Please design the lid that keeps dropped screws off a ball screw. Datum: x from the middle, y from the motor face, z from the bed.

It rests on two supports with flat tops at z = 71.5, which end at y = 67 and begin again at y = 328. Each has two M2.5 threads at x = ±15, at y = 63 and y = 339. It starts against a plate at y = 10 and should reach the module's end at y = 349.

A carriage runs along it. Its arms pass below with their top at z = 62.5, then rise outside with inner faces at x = ±31.5. A tool plate passes over at z = 76. Inside, a grease nipple reaches z = 67.

People lean on it with 100 N, and it must not touch the carriage then. It comes off for greasing. 500 a year, with other lengths to follow.

The lid is one section over its whole length, and other lengths are coming, so I extrude it in 6063-T6, saw it, drill four holes and anodise it.

It is 60 wide, which leaves 1.5 to each arm. The top is 2.5 thick and lies at z = 74, 2 under the tool plate; the button heads take 1.4 of that. The sides slope down 15 degrees to skirts that end at z = 64, 1.5 above the arms.

The skirts cover the sides and also stiffen the lid. With them the section has about 900 mm⁴, so 100 N in the middle of the 261 mm span gives 100 × 261³/(48 × 69,000 × 900) = 0.6 mm of sag. That stays inside the 1.5; a push on one edge also twists the lid, and is to be tested. A flat 2.5 sheet would have under a tenth of that stiffness.

Two shallow grooves run along the flat band on top.

CAD program (CadQuery, mm):

```python
"""Cover."""

import math
import cadquery as cq

LENGTH = 349
CLEAR = {2: 2.4, 2.5: 2.9, 3: 3.4, 4: 4.5, 5: 5.5}
COVER_THREAD = (2.5, 7, 8.5)
COVER_Z = 74
MOTOR_PLATE_T = 10
BASE_START = MOTOR_PLATE_T
COVER_W, COVER_BAND, COVER_GROOVE_W, COVER_EDGE_R = 60, 39, 1.2, 2
COVER_T, COVER_SLOPE, COVER_SKIRT_Z, COVER_GROOVE_DEPTH, COVER_CROWN_R = 2.5, 15, 64, 0.5, 3
COVER_SCREW_X = 15
COVER_SCREW_Y = (63, LENGTH - 10)
SLOPE = math.tan(math.radians(COVER_SLOPE))


def pair(x, *rest):
    return [(-x, *rest), (x, *rest)]


COVER_SCREWS = [p for y in COVER_SCREW_Y for p in pair(COVER_SCREW_X, y)]


def across(y):
    """The plane of a cross-section: its x is the module's x, its y the module's z."""
    return cq.Workplane("XZ", origin=(0, y, 0))


def mirrored(half):
    return half + [(-x, z, r) for x, z, r in reversed(half)]


def outline(corners):
    points = [corner[:2] for corner in corners]
    shape = cq.Sketch().polygon(points + points[:1])
    for u, v, radius in corners:
        if radius:
            shape = shape.reset().vertices(cq.selectors.NearestToPointSelector((u, v, 0))).fillet(radius)
    return shape.reset()


def under_cover(gap):
    """Eave and crown of a line that runs so far inside the cover's top."""
    side = COVER_W / 2 - gap
    crown = COVER_BAND / 2 + COVER_GROOVE_W - gap * math.tan(math.radians(COVER_SLOPE / 2))
    return (side, COVER_Z - gap - (side - crown) * SLOPE), (crown, COVER_Z - gap)


def cover_section():
    (eave, crown), (inner_eave, inner_crown) = under_cover(0), under_cover(COVER_T)
    band, floor = COVER_BAND / 2, COVER_Z - COVER_GROOVE_DEPTH
    return mirrored([(*inner_crown, COVER_CROWN_R), (*inner_eave, 0.5), (inner_eave[0], COVER_SKIRT_Z, 0.6), (eave[0], COVER_SKIRT_Z, 0.6),
                     (*eave, COVER_EDGE_R), (*crown, 0), (crown[0], floor, 0.2), (band, floor, 0.2), (band, COVER_Z, 0)])


cover = (
    across(BASE_START)
    .placeSketch(outline(cover_section()))
    .extrude(-(LENGTH - BASE_START))
    .copyWorkplane(cq.Workplane("XY", origin=(0, 0, COVER_Z)))
    .pushPoints(COVER_SCREWS)
    .hole(CLEAR[COVER_THREAD[0]])
)

result = cover
```
